A magnetic code ring must turn with a hollow steel motor shaft at 3,030 rpm and stay in place when the motor is hot, some 50 K above the room. Distances run rearward from the shaft bearing's inner ring, which is 25 mm inside and about 28.8 mm outside.

- Shaft end: 24.04 mm across, ending at 7.5 mm. Just behind the bearing it tapers down from 25 mm, until 0.9 mm.
- Code ring: 49 mm outside, 36 mm bore, 1.5 mm thick. It is bonded on, and its front face belongs at 4.5 mm.
- Read head: fixed, between 1.5 and 4.1 mm, with a 33 mm bore. Beyond 51 mm across, its screws and its lead's strain relief stand to 5.1 mm.
- Another encoder's disc turns slowly at 8.5 mm.
- Service: the part must come off from behind with its code ring unharmed.
- 800 pieces a year.

Heat settles the material. On a steel shaft an aluminium hub would lose 24 × 11e-6 × 50 = 0.013 mm of grip, a third of the 0.04 mm press fit. C45 expands with the shaft and keeps it. The bore and the ring's seat are turned in one chucking, so the code runs true.

The 28 mm neck bears on the bearing's inner ring alone and passes the read head with 2.5 mm a side. This stop sets the code ring's height without adjustment. A cone in the bore's mouth clears the shaft's taper, which would otherwise stop the hub early.

The code ring sits on a 35.98 mm spigot against a 49 mm disc, 1.5 mm thick. An undercut at the spigot's foot lets it lie flat.

Three M2.5 threads on a 31.5 mm circle take a puller. They lie inside the code ring, so the pull never passes through it. They run right through and reach 34 mm across, over the edge of the read head's 33 mm bore, so the puller's screws may go in 3 mm and no deeper.

CAD program (CadQuery, mm):

```python
"""Motor encoder hub. Steel like the shaft, so that it stays tight when hot, and pressed on against the rear bearing's inner ring. Three threads take a puller, which draws it off with its code ring unharmed"""

import cadquery as cq

REGISTER = 0.02  # play of the code ring's seat, taken off the spigot's diameter
EDGE = 0.3

PULLER_PCD = 31.5
B6805 = (25, 37, 7)
REAR_BEARING_AT = 84.5
NECK_D = 28
ENCODER_SEAT_D = 24
BRAKE_AT = 72
END_PLATE_L = 2
DISC_L = 3
ARMATURE_L = 2.5
MAGNET_L = 9.5
ARMATURE_AT = BRAKE_AT + END_PLATE_L + DISC_L
MAGNET_AT = ARMATURE_AT + ARMATURE_L
WALL_AT = MAGNET_AT + MAGNET_L  # front face of the wall that carries the read head
WALL_L = 4
CODE_D, CODE_BORE, CODE_L, CODE_GAP, CODE_DISC_L = 49, 36, 1.5, 0.4, 1.5
UNDERCUT_DEPTH, UNDERCUT_L = 0.2, 0.6  # at the foot of each code ring's spigot, so that the ring lies on its face
HEAD_L = 1.6
SENSOR_L = 1
MOTOR_HUB_AT = REAR_BEARING_AT + B6805[2]
MOTOR_CODE_AT = WALL_AT + WALL_L + HEAD_L + SENSOR_L + CODE_GAP

CODE_SPIGOT_D = CODE_BORE - REGISTER
MOTOR_CODE_SEAT = MOTOR_CODE_AT + CODE_L - MOTOR_HUB_AT

# Radii and heights of the half section; z = 0 is the face on the bearing's inner ring
neck_r = NECK_D / 2
spigot_r = CODE_SPIGOT_D / 2
root_r = spigot_r - UNDERCUT_DEPTH
code_r = CODE_D / 2
bore_r = ENCODER_SEAT_D / 2
spigot_z = MOTOR_CODE_SEAT - CODE_L
top_z = MOTOR_CODE_SEAT + CODE_DISC_L

MOTOR_ENCODER_HUB = [
    (bore_r + 0.8, 0),
    (neck_r - 0.2, 0),
    (neck_r, 0.2),
    (neck_r, spigot_z),
    (spigot_r - EDGE, spigot_z),
    (spigot_r, spigot_z + EDGE),
    # undercut at the foot of the code ring's spigot
    (spigot_r, MOTOR_CODE_SEAT - UNDERCUT_L),
    (root_r, MOTOR_CODE_SEAT - UNDERCUT_L / 2),
    (root_r, MOTOR_CODE_SEAT),
    (code_r, MOTOR_CODE_SEAT),
    (code_r, top_z - EDGE),
    (code_r - EDGE, top_z),
    (bore_r + EDGE, top_z),
    (bore_r, top_z - EDGE),
    (bore_r, 1.3),
    (bore_r + 0.8, 0.5),
]

result = (
    cq.Workplane("XZ")
    .polyline(MOTOR_ENCODER_HUB)
    .close()
    .revolve(360, (0, 0), (0, 1))
    # M2.5 threads for the puller
    .faces(">Z")
    .workplane(origin=(0, 0, 0))
    .polarArray(PULLER_PCD / 2, 0, 360, 3)
    .hole(2.5)
)
```
